We need the rear half of the tub that keeps rain and spray out of a drone's hub, 50 a year. The whole tub is too big for our machine, so the halves meet at y = 0 with sealant.

Datum: hub centre, tub underside at z = 0, y to the rear. An aluminium plate lies inside with its underside at z = 2 and holds the arms. The canopy's gasket sits at z = 42.9 on an outline reaching 151 mm to each side and 152 mm to the rear. Stay within 155 mm each way.

Arm blocks 40 mm wide leave through the wall every 60°, starting at +x, with their undersides at z = 3.9. Their M4 button heads, 7.6 mm across, must bear on the plate, at radii 122 and 141, 15.5 mm either side of each arm. Leg bolts have 5 mm sleeves at x = ±62.3 and ±90.3, y = 47 and 77. A battery socket, 38 × 18 mm, passes the floor at y = 102. Six standoffs inside are held by M3 button heads, 5.7 mm across, which must bear on the plate too, at x = ±22, y = 122, at x = ±62, y = 34 and at x = ±92, y = 26. Further M3 screws pass the floor at x = ±46, y = 27 for the power board and at x = ±25, y = 102 for the socket. Two antenna jacks, 6.35 mm across, pass it on the joint, at x = ±126, y = 0.

The tub encloses and carries almost nothing, so walls of 2.5 mm and a 2 mm floor are enough. PA12 powder printing suits 50 a year: it needs no mould, and the many openings come with the piece.

- The wall is cut 41.2 mm wide at each arm block, 0.6 mm clear on each side, and open at the top so the blocks can be lowered in. A sill stays up to z = 3.6. Sealant fills the gaps.
- The M4 heads pass through 8.6 mm holes and clamp metal on metal. If they clamped the nylon floor, it would creep and the arms would loosen.
- The leg bolts' sleeves pass through 5.2 mm holes for the same reason.
- The battery socket's opening is 39.2 × 19.2 mm, which leaves 0.6 mm all round.
- The standoffs' heads pass through 7 mm holes, and the screws of board and socket through 4 mm holes. Each half of the tub has half of the antennas' 7.1 mm holes.
- The joint face stops 0.1 mm short of y = 0, which gives the sealant a 0.2 mm seam.
- The lower outside edge has a 2.2 mm chamfer.

The part in FreeCAD (millimetres):

```python
"""Rear shell."""

import math

import FreeCAD as App
import Part
from FreeCAD import Vector

CLEAR_M3 = 3.4
HUB_Z, FLOOR, SHELL_WALL, HUB_PLATE = 566.5, 2, 2.5, 1.9
BLOCK_Z, BLOCK_H = HUB_Z + FLOOR + HUB_PLATE, 39
DECK_UNDER = BLOCK_Z + BLOCK_H
HUB_REACH, HUB_CORNER, SHELL_PLAY = 151, 5, 0.6
BODY_PLAN = [(106, 0), (101, 116), (51, 145)]
EAR_PLAN = [(HUB_REACH, 27), (60, 44)]
NOSE_PLAN = [(50, 0), (47, 120), (37, HUB_REACH + 1)]
BARREL_AT, BARREL_D, NOSE_RIBS, NOSE_RIB_PITCH = [(49, 143), (99, 114), (103, 38)], 9, 5, 7
STANDOFF_AT = [(sx * x, y) for x, y in ((22, 122), (92, 26), (62, 34)) for sx in (-1, 1)]
SOCKET_Y, SOCKET_SIZE, SOCKET_SCREW_X = 102, (38, 18), 25
LIMITER_HOLE = 5.2
HEAD_RELIEF = 7
ANTENNA_X = 126
SMA_HOLE = 6.5
ARMS = 6
BLOCK_W = 40
BLOCK_HOLE_U = (122, 141)
BLOCK_HOLE_V = 15.5
SKID_X = 277
SKID_Z = 15
LEG_Y = 62
LEG_LEAN = 20
BRACKET_SCREW_AT = [(x, y) for x in (-14, 14) for y in (-15, 15)]
POWER_SCREW_AT = [(x, 27) for x in (-46, 46)]
OVERLAP = 20  # how far the plan runs past the middle before the half is trimmed


def tan(degrees):
    return math.tan(math.radians(degrees))


def leg_x(z):
    """Where a leg's axis stands at height z above the ground; the tub's underside is at HUB_Z."""
    return SKID_X - (z - SKID_Z) * tan(LEG_LEAN)


def hub_plan(inset):
    """The rear of the hub seen from above: body, side ears and nose, with all sides moved in."""
    (body_x, body_y), (nose_x, nose_y) = BODY_PLAN[-1], NOSE_PLAN[-1]
    right = [((HUB_REACH, 0), EAR_PLAN[0]), EAR_PLAN, BODY_PLAN[:2], BODY_PLAN[1:],
             ((body_x, body_y), (-body_x, body_y)), NOSE_PLAN[1:]]
    left = [((-b[0], b[1]), (-a[0], a[1])) for a, b in reversed(right)]
    nose_end = ((nose_x, nose_y), (-nose_x, nose_y))
    middle_end = ((-HUB_REACH, -OVERLAP), (HUB_REACH, -OVERLAP))

    lines = []
    for a, b in right + [nose_end] + left + [middle_end]:
        way = (Vector(*b) - Vector(*a)).normalize()
        lines.append((Vector(*a) + Vector(-way.y, way.x, 0) * inset, way))

    # outside corners are rounded, inside corners stay sharp
    radius = max(HUB_CORNER - inset, 2)
    corners = []
    for (p, u), (q, w) in zip(lines[-1:] + lines[:-1], lines):
        corner = p + u * ((q - p).cross(w).z / u.cross(w).z)
        if u.cross(w).z > 0:
            half_turn = u.getAngle(w) / 2
            reach = radius * math.tan(half_turn)
            middle = corner + (w - u).normalize() * (radius / math.cos(half_turn) - radius)
            corners.append((corner - u * reach, middle, corner + w * reach))
        else:
            corners.append((corner,))

    edges = []
    for corner, following in zip(corners, corners[1:] + corners[:1]):
        if len(corner) == 3:
            edges.append(Part.Arc(*corner).toShape())
        edges.append(Part.LineSegment(corner[-1], following[0]).toShape())
    return Part.Face(Part.Wire(edges))


def root_holes(u):
    """The screws of all six root blocks at radius u."""
    return [App.Rotation(Vector(0, 0, 1), 360 / ARMS * k).multVec(Vector(u, v, 0))
            for k in range(ARMS) for v in (-BLOCK_HOLE_V, BLOCK_HOLE_V)]


BRACKET_HOLES = [(s * (leg_x(HUB_Z) + x), LEG_Y + y) for s in (1, -1) for x, y in BRACKET_SCREW_AT]
SOCKET_HOLES = [(-SOCKET_SCREW_X, SOCKET_Y), (SOCKET_SCREW_X, SOCKET_Y)]


def hole_pattern(holes):
    return [Part.makeCylinder(d / 2, FLOOR, Vector(*place)) for d, places in holes.items() for place in places]


# The rear half of the tub; two halves, to fit the printer.
height = DECK_UNDER - HUB_Z
tub = hub_plan(0).extrude(Vector(0, 0, height))
tub = tub.makeChamfer(2.2, [e for e in tub.Edges if e.CenterOfMass.z < 0.01])

barrels = [Part.makeCylinder(BARREL_D / 2, height - 3, Vector(across * x, y, 3))
           for x, y in BARREL_AT for across in (-1, 1)]
ribs = [Part.makeCylinder(1.8, 22, Vector((k - (NOSE_RIBS - 1) / 2) * NOSE_RIB_PITCH, NOSE_PLAN[-1][1] - 0.5, 4))
        for k in range(NOSE_RIBS)]
tub = tub.multiFuse(barrels + ribs).removeSplitter()

cavity = hub_plan(SHELL_WALL).extrude(Vector(0, 0, height))
cavity.translate(Vector(0, 0, FLOOR))
tub = tub.cut(cavity)

root_w = BLOCK_W + 2 * SHELL_PLAY
root = Part.makeBox(24, root_w, height, Vector(HUB_REACH - 12, -root_w / 2, FLOOR + HUB_PLATE - 0.3))
for k in range(ARMS):
    tub = tub.cut(root.rotated(Vector(0, 0, 0), Vector(0, 0, 1), 360 / ARMS * k))

socket_x, socket_y = [size + 0.6 + SHELL_PLAY for size in SOCKET_SIZE]
socket = Part.makeBox(socket_x, socket_y, FLOOR, Vector(-socket_x / 2, SOCKET_Y - socket_y / 2, 0))
socket = socket.makeFillet(4, [e for e in socket.Edges if abs(e.CenterOfMass.z - FLOOR / 2) < 0.01])
tub = tub.cut(socket)

tub = tub.cut(hole_pattern({
    CLEAR_M3 + SHELL_PLAY: POWER_SCREW_AT + SOCKET_HOLES,
    SMA_HOLE + SHELL_PLAY: [(-ANTENNA_X, 0), (ANTENNA_X, 0)],
}))
# the screws of arms and standoffs bear on the plate, and those of the legs on sleeves, not on nylon
tub = tub.cut(hole_pattern({
    8.6: [p for u in BLOCK_HOLE_U for p in root_holes(u)],
    HEAD_RELIEF: STANDOFF_AT,
    LIMITER_HOLE: BRACKET_HOLES,
}))

result = tub.common(Part.makeBox(400, 200, 200, Vector(-200, 0.1, -100))).removeSplitter()
Part.show(result)
```
